- Job: the main plate of a pallet truck's drive frame. 300 a year, indoors.
- Datum: steering axis, y to the rear; underside 337 above the floor.
- Slewing bearing below: outer ring 210, twelve M8 on 187. Its inner ring, 147 across, and a 136 hub turn inside.
- Steering servo on top at (120, -90): spigot 60, M6 on a 70 square. Encoder at (-120, -90): spigot 32, M5 on a 52 square. Both mesh with a gear on the datum.
- Battery, 28 kg, over x -360 to -160: M8 at (-290, -137) and (-190, -137).
- Panels: M8 at (190, 35), (330, 35), (187, -67), (327, -67).
- Lead grommet, 22 hole, at (146, 30).
- Welded on top: two towers, 12.7 thick, at x ±110, y -30 to 110; the lift cylinder's two lugs at x ±20, y 128 to 192; the battery's stop.
- Welded below, later: two cheeks, 12.7 thick, at x ±255, y -138 to 120.
- Rear frame, also welded on later, at y 194.5. The hood leaves x ±375 and y -160, corners R75 or more.
- Loads: 5.4 kN upward from the wheel, with 2.8 kN sideways at the floor; 21.6 kN downward from a lift cylinder at y 160.

The cylinder bends the strip behind the bearing with 21.6 kN, and the sideways pull at the floor, 337 mm down, puts 0.94 kN m into the bearing's seat. So this is a thick plate: 15.88 mm S355, cut to outline. It also gives every screw a tapped hole straight into the plate, with no nuts to reach underneath. The bearing's twelve holes start 15° off the x axis. With one on that axis, an M8 at (81, -47) would be 9.2 from the servo's M6 at (85, -55), which leaves only 2.2 between their threads; turned, the nearest M8 is 21.9 away. The bearing's fixed ring is bolted on turned by the same 15°.

A 160 bore clears the turning ring and hub, and leaves a land out to 210 for the fixed ring. That ring is centred in a recess 210.06 across and 2 deep. Servo and encoder have bores only 0.05 over their spigots, because their places set the gear mesh. All three seats are machined in one set-up after the plates on its top are welded on, as welding would pull them out of line. The cheeks and the rear frame are welded on later and can pull the plate again, so the bearing's seat must be measured for flatness after that, and skimmed from below if it is out.

The plate is 724 wide, just past the battery's outer side. Its front corners are rounded to R80 to stay inside the hood.

The part in OpenSCAD (millimetres):

```openscad
// Deck.

$fn = 96;
eps = 0.01;

T10 = 9.53;
T16 = 15.88;
SIDES = [1, -1];  // right, left
REAR = 204;
FRAME_Y = REAR - T10;  // front face of the rear frame
DECK_Z = 337;
DECK_HALF = 362;
DECK_FRONT = -152;
DECK_BORE = 160;
DECK_CORNER = 80;
SLEW_D = 210;
SLEW_OUTER = 187;
SLEW_SEAT = 2;
SERVO_X = 120;
SERVO_Y = -90;
SERVO_PILOT = 60;
SERVO_HOLES = 70;
ENCODER_PILOT = 32;
ENCODER_HOLES = 52;
BATTERY_X = -260;
BATTERY_Y = -10;
BATTERY_SCREWS = [for (x = [-30, 70]) [BATTERY_X + x, BATTERY_Y - 127]];
POWER_PANEL = [260, 10];
CONTROL_PANEL = [257, -92];
PANEL_FOOT = 38;
PANEL_BOLTS = [-70, 70];

function polar(radius, angle) = radius * [cos(angle), sin(angle)];

function ring_of(diameter, count, start = 0) =
    [for (k = [0 : count - 1]) polar(diameter / 2, start + k * 360 / count)];

function grid_of(across, along, centre = [0, 0]) =
    [for (i = SIDES, j = SIDES) centre + [i * across / 2, j * along / 2]];

SERVO_SCREWS = grid_of(SERVO_HOLES, SERVO_HOLES, [SERVO_X, SERVO_Y]);
ENCODER_SCREWS = grid_of(ENCODER_HOLES, ENCODER_HOLES, [-SERVO_X, SERVO_Y]);
PANEL_SCREWS = [for (p = [POWER_PANEL, CONTROL_PANEL], u = PANEL_BOLTS) p + [u, PANEL_FOOT - 13]];
SLEW_PILOT = SLEW_D + 0.06;
SERVO_SEAT = SERVO_PILOT + 0.05;
ENCODER_SEAT = ENCODER_PILOT + 0.05;
SLEW_SCREWS = ring_of(SLEW_OUTER, 12, 15);  // the bearing's are turned clear of the servo's
DECK_WAY = [146, 30];
DECK_WAY_D = 22;

// Plate outline with rounded front corners.
module deck_outline() {
    hull() {
        for (side = SIDES)
            translate([side * (DECK_HALF - DECK_CORNER), DECK_FRONT + DECK_CORNER])
                circle(DECK_CORNER, $fn = 192);
        translate([-DECK_HALF, DECK_FRONT + DECK_CORNER])
            square([2 * DECK_HALF, FRAME_Y - DECK_FRONT - DECK_CORNER]);
    }
}

// Holes right through the deck.
module holes(spots, diameter) {
    for (p = spots)
        translate([p[0], p[1], -eps])
            cylinder(d = diameter, h = T16 + 2 * eps);
}

translate([0, 0, DECK_Z])
difference() {
    linear_extrude(T16) deck_outline();

    holes([[0, 0]], DECK_BORE, $fn = 192);
    // pilot of the slewing bearing
    translate([0, 0, -eps])
        cylinder(d = SLEW_PILOT, h = SLEW_SEAT + eps, $fn = 192);
    holes([[SERVO_X, SERVO_Y]], SERVO_SEAT);
    holes([[-SERVO_X, SERVO_Y]], ENCODER_SEAT);
    holes(concat(SLEW_SCREWS, BATTERY_SCREWS, PANEL_SCREWS), 8);
    holes(SERVO_SCREWS, 6);
    holes(ENCODER_SCREWS, 5);
    holes([DECK_WAY], DECK_WAY_D);
}
```
